Where a robot's joint is bolted to the next piece of the arm, a small part has to bring the two onto one axis. The aluminium plate below has a 14 mm H7 seat, 4 mm deep; the reducer's steel flange above has a 14 mm H7 recess, 3.3 mm deep, with a shoulder at its end. Eight M6 screws round it clamp the faces together and carry the torque, so the part only locates, and it must never hold the faces apart. Fitters undo the joint for repairs. Two joints in each robot use it, which makes 400 a year.

A plain ring turned off the bar does this. The screws carry the load, so free-cutting steel 11SMnPb30 is strong enough, and it turns quickly and cleanly.

The outside is 13.97 mm, 0.03 mm under the two seats, so it slides in by hand and comes out again at a repair. The two recesses are 7.3 mm deep together. At 7 mm long the bush leaves 0.3 mm free, and the clamped faces always meet first. It is shut in between the two floors, so it needs no fastening of its own. Both outer edges have 0.5 mm chamfers, which help it find the second bore while the arm is being lifted into place. The middle is bored 6 mm.

CAD program (CadQuery, mm):

```python
"""Arm bush."""

import cadquery as cq

LEAD_IN = 0.5  # chamfers on the outer edges
SLIP = 0.03  # comes off a spigot in an H7 bore
CENTRE = 14
BUSH_SUNK, BUSH_PROUD, BUSH_BORE = 4, 3, 6

bush = (
    cq.Workplane("XY")
    .circle((CENTRE - SLIP) / 2)
    .extrude(BUSH_SUNK + BUSH_PROUD)
    .edges("%CIRCLE")
    .chamfer(LEAD_IN)
    .faces(">Z")
    .workplane()
    .hole(BUSH_BORE)
)

result = bush
```
